On a cart's driven axle, a hollow-shaft gearbox must not creep toward the wheel. The axle is 79.96 mm in diameter here. Taking the end face of the gearbox's hollow shaft as datum, the wheel's hub face is 160 mm away. The hollow shaft is 100 mm outside and 80 mm inside, and a seal lip runs on its outside right up to the end. The wheel's hub is 124 mm across and stops on a shoulder of its own, so this part must not hold the wheel off. Gearbox and motor weigh about 120 kg and can push sideways with up to 1.2 kN. Everything turns together at 27 rpm. Sixty a year.

A plain sleeve fills the gap, and it can be slid on before the wheel is pressed home. It is turned from S235 tube.

The length is 159.8 mm, 0.2 mm less than the nominal space. As drawn, that is not enough to let every wheel reach its own shoulder: to ISO 2768-m the distance between the axle's shoulders, the hollow shaft and the sleeve may each be 0.5 mm out, 1.5 mm together, so a sleeve can be up to 1.3 mm too long. Each sleeve must therefore be cut to 162 mm first. With the gearbox pushed back against its shoulder on the axle, measure from the hollow shaft's end face to the wheel's shoulder, face the sleeve to 0.2 mm less, within 0.1 mm, and chamfer the faced end again. The wheel then always reaches its own shoulder, and the gearbox can move only by 0.1 to 0.3 mm.

The bore is 80.2 mm, about 0.24 mm over the axle, so the sleeve slides on by hand. The outside is 94 mm: it bears on the hollow shaft's end face but stays 3 mm inside its rim, clear of the seal.

That leaves a wall of 6.9 mm and 1,890 mm² of section. A push of 1.2 kN gives 0.6 MPa, so mild steel is ample. All edges have 1 mm chamfers, which helps the sleeve onto the axle and keeps burrs off the end faces.

The model, in build123d:

```python
"""Reducer spacer."""

from build123d import *

FLANGE_T = 25
GAUGE, RAIL_PLAY = 1100, 5
WHEEL_X = GAUGE / 2 - RAIL_PLAY - FLANGE_T  # back of the flange
AXLE_D = 90
REDUCER_BORE = 80
LEAD = 1
REDUCER_X = 170
REDUCER_W = 180
REDUCER_HUB = 10


def outline(points, plane=Plane.XY):
    """A closed outline. A third number in a point rounds that corner."""
    with BuildSketch(plane) as sketch:
        with BuildLine():
            Polyline([p[:2] for p in points], close=True)
        make_face()
        for x, y, radius in (p for p in points if len(p) == 3):
            fillet(sketch.vertices().sort_by_distance((x, y, 0))[0], radius)
    return sketch.sketch


def section(points):
    """Half the section of a round piece, as (radius, z)."""
    return outline(points, Plane.XZ)


def ring(bore, d, z0, z1, edge=0.0):
    """The section of a ring with broken edges."""
    a, b = bore / 2, d / 2
    if not edge:
        return [(a, z0), (b, z0), (b, z1), (a, z1)]
    return [(a + edge, z0), (b - edge, z0), (b, z0 + edge), (b, z1 - edge), (b - edge, z1), (a + edge, z1), (a, z1 - edge), (a, z0 + edge)]


REDUCER_TO = REDUCER_X + REDUCER_W + REDUCER_HUB
REDUCER_SPACER = (REDUCER_BORE + 0.2, AXLE_D + 4, WHEEL_X - REDUCER_TO - 0.2)


def spacer(bore, d, length):
    with BuildPart() as bush:
        revolve(section(ring(bore, d, 0, length, LEAD)), Axis.Z)
    return bush.part


result = spacer(*REDUCER_SPACER)
```
